A rock crawler's driveshaft changes length as its axle moves, and this is one of its two halves. Measured from the centre of its universal joint, the other half is a 3.95 mm rod on the same axis. The rod's end lies between 18.3 and 29.3 mm, and the 2 mm pin across it, 6 mm long, between 21.3 and 32.3 mm. The joint is a cup with a 7.6 mm bore, closed 4 mm behind the centre; a 2 mm pin crosses the cup and a loose barrel, 3.96 mm in diameter and 6.2 mm long, that turns in this part. The joint bends up to about 20 degrees. The shaft must pass 0.76 N m at stall, in dust, and must not pull apart. Yearly need: 40.

The joint end is a 7.5 mm ball that fits the cup, with a 4 mm cross hole for the barrel. A 2.2 mm slot, open at the tip and running 2.6 mm past the centre, lets the pin swing about 28 degrees. Behind it the neck narrows to 4 mm to clear the cup's rim. Torsion there is 16 x 760 / (π x 4³) = 60 MPa, which suits heat-treated 42CrMo4, turned and nickel plated.

The other end is a 6 mm tube, 37 mm from the joint, with a 4 mm bore 20 mm deep. The rod keeps 1.3 mm from its bottom when pushed in and 7.7 mm of guidance when drawn out.

A slot 2.1 mm wide and 13 mm long drives the pin. It is closed at both ends, so the halves stay together. The pin's load is 760 / 5 = 152 N, or 76 MPa on the 1 mm walls.

CAD program (FreeCAD, mm):

```python
"""Driveshaft sleeve."""

import FreeCAD as App
import Part
from FreeCAD import Vector
from math import copysign, cos, hypot, radians, sin, sqrt

WHEELBASE = 216
TYRE_D = 94
HUB_Z = TYRE_D / 2
MF84 = (4, 8, 3, 9.2, 0.6, 5.2)
MF104 = (4, 10, 4, 11.6, 0.8, 5.6)
OUTPUT = (0, 70)
CASE_END = 13
JOINT_BALL = 7.5
JOINT_NECK = 4
JOINT_SLOT = 2.2
JOINT_SLOT_TO = 2.6
BARREL_D = 4
PIN_D = 2
CUP_BACK = 9.2
SLEEVE_D, SLEEVE_L, SLEEVE_BORE, SLEEVE_DEPTH, PLUNGE, PLUNGE_W = 6, 37, 4, 20, 5.5, 2.1  # PLUNGE is the pin's travel each way from rest; pushed together that far, the driveshaft is short enough for its end cups to slide off the shafts that carry them
SLIDER_PIN = 25.5
PINION_TILT = 15
SNOUT_END = 26
PINION_JOINT, OUTPUT_JOINT = SNOUT_END + MF104[4] + CUP_BACK, CASE_END + MF84[4] + CUP_BACK


def peg(d, start, end):
    """A cylinder, or a hole, from one point to another."""
    way = Vector(*end) - Vector(*start)
    return Part.makeCylinder(d / 2, way.Length, Vector(*start), way)


def block(xs, ys, zs):
    return Part.makeBox(abs(xs[1] - xs[0]), abs(ys[1] - ys[0]), abs(zs[1] - zs[0]), Vector(min(xs), min(ys), min(zs)))


def drilled(d, start, way, depth):
    """A blind hole that ends in the drill's point."""
    start, way = Vector(*start), Vector(*way).normalize()
    hole = Part.makeCylinder(d / 2, depth, start, way)
    point = Part.makeCone(d / 2, 0, 0.3 * d, start + way * depth, way)
    return hole.fuse(point)


def section(points):
    """A closed outline through (r, z); a third number is the radius of an arc that ends there, positive when it bulges outward."""
    edges = []
    for a, b in zip(points, points[1:] + points[:1]):
        start, end = Vector(a[0], 0, a[1]), Vector(b[0], 0, b[1])
        if len(b) > 2:
            chord = end - start
            rise = b[2] - copysign(sqrt(b[2]**2 - chord.Length**2 / 4), b[2])
            outward = Vector(chord.z, 0, -chord.x).normalize()
            edges.append(Part.Arc(start, (start + end) * 0.5 + outward * rise, end).toShape())
        else:
            edges.append(Part.LineSegment(start, end).toShape())
    return Part.Face(Part.Wire(edges))


JOINT_HEAD = [(0, -JOINT_BALL / 2), (JOINT_NECK / 2, sqrt(JOINT_BALL**2 - JOINT_NECK**2) / 2, JOINT_BALL / 2)]
NECK_TO = 6
SLEEVE = [*JOINT_HEAD, (JOINT_NECK / 2, NECK_TO), (SLEEVE_D / 2, NECK_TO + 2), (SLEEVE_D / 2, SLEEVE_L - 0.3), (SLEEVE_D / 2 - 0.3, SLEEVE_L)]
SHAFT_SPAN = hypot(WHEELBASE / 2 - OUTPUT_JOINT - PINION_JOINT * cos(radians(PINION_TILT)), OUTPUT[1] - HUB_Z - PINION_JOINT * sin(radians(PINION_TILT)))
PLUNGE_AT = SHAFT_SPAN - SLIDER_PIN


def ball_shaft(contour):
    """A shaft along z whose forked ball takes the barrel."""
    shaft = section(contour + [(0, contour[-1][1])]).revolve(Vector(0, 0, 0), Vector(0, 0, 1), 360)
    shaft = shaft.cut(peg(BARREL_D, (0, -JOINT_BALL, 0), (0, JOINT_BALL, 0)))
    return shaft.cut(block((-JOINT_BALL, JOINT_BALL), (-JOINT_SLOT / 2, JOINT_SLOT / 2), (-JOINT_BALL, JOINT_SLOT_TO)))


def plunge_slot():
    r = PLUNGE_W / 2
    half = PLUNGE + PIN_D / 2 - r
    low, high = PLUNGE_AT - half, PLUNGE_AT + half
    y = -SLEEVE_D
    outline = Part.Wire([
        Part.LineSegment(Vector(r, y, low), Vector(r, y, high)).toShape(),
        Part.Arc(Vector(r, y, high), Vector(0, y, high + r), Vector(-r, y, high)).toShape(),
        Part.LineSegment(Vector(-r, y, high), Vector(-r, y, low)).toShape(),
        Part.Arc(Vector(-r, y, low), Vector(0, y, low - r), Vector(r, y, low)).toShape(),
    ])
    return Part.Face(outline).extrude(Vector(0, 2 * SLEEVE_D, 0))


def make_sleeve():
    sleeve = ball_shaft(SLEEVE)
    sleeve = sleeve.cut(drilled(SLEEVE_BORE, (0, 0, SLEEVE_L), (0, 0, -1), SLEEVE_DEPTH))
    return sleeve.cut(plunge_slot()).removeSplitter()


result = make_sleeve()
Part.show(result)
```
